To set a lathe's spindle parallel to its slide, the fitter swings the headstock about a pivot pin before tightening it down. This part, on the headstock's rear face, lets him push it either way in small steps and hold the setting.

- Headstock: two M8 threads in the rear face, 26 mm to each side of the middle, 31 mm above the bed's pedestal.
- Bed: a fixed pin, 16 mm in diameter and 20 mm high, 20 mm behind that face and 255 mm from the pivot.
- Swing: 0.8 mm each way at the pin.
- Force: headstock and spindle weigh about 230 kg and slide on the pedestal with friction of 0.2.
- The part must not rub on the pedestal.
- Coolant and chips reach it.
- One per machine, 300 a year.

Two opposed screws on one fixed pin answer the need: slacken one, turn the other, then tighten both. The block is a fork round the pin, with an M10 screw through each arm.

Moving the headstock takes less than 230 x 9.81 x 0.2 = 0.45 kN, as most of its sole lies nearer the pivot than the pin does. The threads set the arms' size, not the force. Each arm is 28 mm wide, so a 30 mm screw is guided over most of its length.

The slot is 24 mm wide, which leaves 4 mm on each side of the pin for 0.8 mm of swing. The jack screws lie 13 mm above the pedestal, safely below the pin's top at 20 mm. The two M8 fixing screws pass through the arms 18 mm higher, so the holes don't meet; their heads are sunk 9 mm. The underside stays 2 mm off the pedestal.

A sawn length of bright C45 flat bar, 80 x 40 x 32 mm overall, needs only the slot milled and the holes drilled, two of them tapped. It is blackened against coolant.

The model, in build123d:

```python
"""Jack block. Its two screws bear on a pin in the bed, and swing the headstock about its pivot.

y runs up from the block's underside, 2 mm above the pedestal, and z back from the headstock's rear face.
"""

from build123d import *

CLEAR = {5: 5.5, 6: 6.6, 8: 9, 10: 11, 12: 13.5, 16: 17.5}
COUNTERBORE = {5: 10, 6: 11, 8: 14.5, 10: 17.5, 12: 20}
HEAD_LENGTH = 250
HEAD_PIN, HEAD_PINS_Z = (16, 40), (15, HEAD_LENGTH + 20)  # the pivot, and the pin that the jack screws bear on
JACK = (80, 40, 32)
JACK_SLOT = (24, 8)
JACK_SCREW_Y = 11
JACK_BOLT = (26, 29)
JACK_GRIP = 23
CUT = Mode.SUBTRACT


def frame(origin, z, x=None):
    return Plane(origin=origin, x_dir=x, z_dir=z).location


def block(x, y, z, radius=0, along=None):
    """A box between the limits x, y and z, with all edges rounded, or those along one axis."""
    with BuildPart() as box:
        with Locations((sum(x) / 2, sum(y) / 2, sum(z) / 2)):
            Box(abs(x[1] - x[0]), abs(y[1] - y[0]), abs(z[1] - z[0]))
        if radius:
            fillet(box.edges().filter_by(along) if along else box.edges(), radius)
    return box.part


def round_bar(diameter, z0, z1, mode=Mode.ADD):
    with Locations((0, 0, (z0 + z1) / 2)):
        Cylinder(diameter / 2, abs(z1 - z0), mode=mode)


def bore(diameter, z0, z1):
    round_bar(diameter, z0, z1, CUT)


def screw_holes(places, d, grip, sunk=0):
    """Clearance holes down -z from where the heads bear, and counterbores above."""
    with Locations(*places):
        bore(CLEAR[d], -grip, 0)
        if sunk:
            bore(COUNTERBORE[d], 0, sunk)


JACK_HEADS = [Pos(side * JACK_BOLT[0], JACK_BOLT[1], JACK_GRIP) for side in (-1, 1)]
JACK_TIPS = [frame((side * HEAD_PIN[0] / 2, JACK_SCREW_Y, HEAD_PINS_Z[1] - HEAD_LENGTH), (side, 0, 0)) for side in (-1, 1)]

width, height, length = JACK
with BuildPart() as fork:
    add(block((-width / 2, width / 2), (0, height), (0, length)))
    add(block((-JACK_SLOT[0] / 2, JACK_SLOT[0] / 2), (0, height), (JACK_SLOT[1], length)), mode=CUT)
    screw_holes(JACK_HEADS, 8, JACK_GRIP, length)
    with Locations(*JACK_TIPS):
        bore(10, 0, width / 2)

result = fork.part
```
